Our underwater robot carries a sealed electronics housing low in its chest, and it will bump into pool walls. Please design a guard for the front of it, which also holds the frame's zinc anode.

The anode is a disc 48 mm across and 12 mm thick, held by an M12 bolt; take that bolt's axis as datum. The guard hangs on a single upright stainless rod of 12 mm, directly above the datum. The rod's lower end is 28 mm above it, and the guard lies against the rod's front. Rod and guard come off together for service.

The frame's posts leave 350 mm between them, and its base, below the guard, reaches 84 mm further forward than the rod's front. The anode needs a metal path to the frame. Knocks are light, and a bent guard is acceptable if the housing isn't touched. Sea water; two needed a year.

One flat piece can be fender and anode holder at once. I take 4 mm 316, laser-cut and welded to the rod. The weld also gives the anode its metal path to the rod, and so to the frame.

The outline is a flat oval, 250 mm wide and about 90 mm high, with 24 mm corner radii so that its ends slide past an edge or a ladder instead of catching. It leaves 50 mm to the post on either side. Its top rises about 45 mm above the bolt and so overlaps the rod's end by 17 mm, which gives length for the weld. The radii don't help against a ledge that comes from straight ahead over the frame's base: the anode and its bolt's head stand 12 + 7.5 = 19.5 mm in front of the plate, so at their height it meets them before the guard, and the knock goes through the hub into the rod. A flat wall meets the base first, with 84 - 4 - 19.5 = 60.5 mm left to the bolt's head.

Two large openings leave a rim 9 mm wide at the ends and 8 mm beside the hub, and a hub in the middle. They save weight on a part that hangs from one rod. The hub is 67 mm wide at the bolt, so the 48 mm anode sits on solid metal, and it narrows to about 45 mm towards the rod. The bolt gets a 13 mm hole.

The part in build123d (millimetres):

```python
"""Belly guard."""

import math
from functools import cache
from build123d import *

CLEAR = {2.5: 2.9, 3: 3.4, 4: 4.5, 5: 5.5, 6: 6.6, 8: 9, 12: 13}
CAGE_SHEET = 4
GUARD_W = 250
GUARD_H = 92
GUARD_RIM = 9


class Profile(BaseSketchObject):
    """A closed outline through (x, y). A third number treats that corner: a chamfer if positive, a radius if negative."""

    def __init__(self, *points, mode=Mode.ADD):
        corners = []
        for before, here, after in zip(points[-1:] + points[:-1], points, points[1:] + points[:1]):
            p, size = Vector(*here[:2]), here[2] if len(here) > 2 else 0
            u, v = (Vector(*before[:2]) - p).normalized(), (Vector(*after[:2]) - p).normalized()
            half = math.radians(u.get_angle(v)) / 2
            back = size if size >= 0 else -size / math.tan(half)
            crown = p + (u + v).normalized() * (size - size / math.sin(half)) if size < 0 else None
            corners.append((p + u * back, crown, p + v * back))
        edges = []
        for (a, crown, b), following in zip(corners, corners[1:] + corners[:1]):
            if (a - b).length > 1e-6:
                edges.append(Edge.make_line(a, b) if crown is None else Edge.make_three_point_arc(a, crown, b))
            edges.append(Edge.make_line(b, following[0]))
        face = Face(Wire(edges))
        super().__init__(face if face.normal_at().Z > 0 else -face, mode=mode)


@cache
def make_belly_guard():
    """An oval fender with the anode on its hub."""
    a, b = GUARD_W / 2, GUARD_H / 2
    with BuildPart() as p:
        with BuildSketch():
            Profile((a, -b + 18, -24), (a, b - 18, -24), (0, b + 4, -340), (-a, b - 18, -24), (-a, -b + 18, -24), (0, -b - 4, -340))
            a, b = a - GUARD_RIM, b - GUARD_RIM
            for side in (-1, 1):
                Profile((side * a, -b + 16, -16), (side * a, b - 16, -16), (side * 16, b + 1, -8), (side * 36, 0, -20), (side * 16, -b - 1, -8), mode=Mode.SUBTRACT)
            Circle(CLEAR[12] / 2, mode=Mode.SUBTRACT)
        extrude(amount=CAGE_SHEET)
    return p.part


result = make_belly_guard()
```
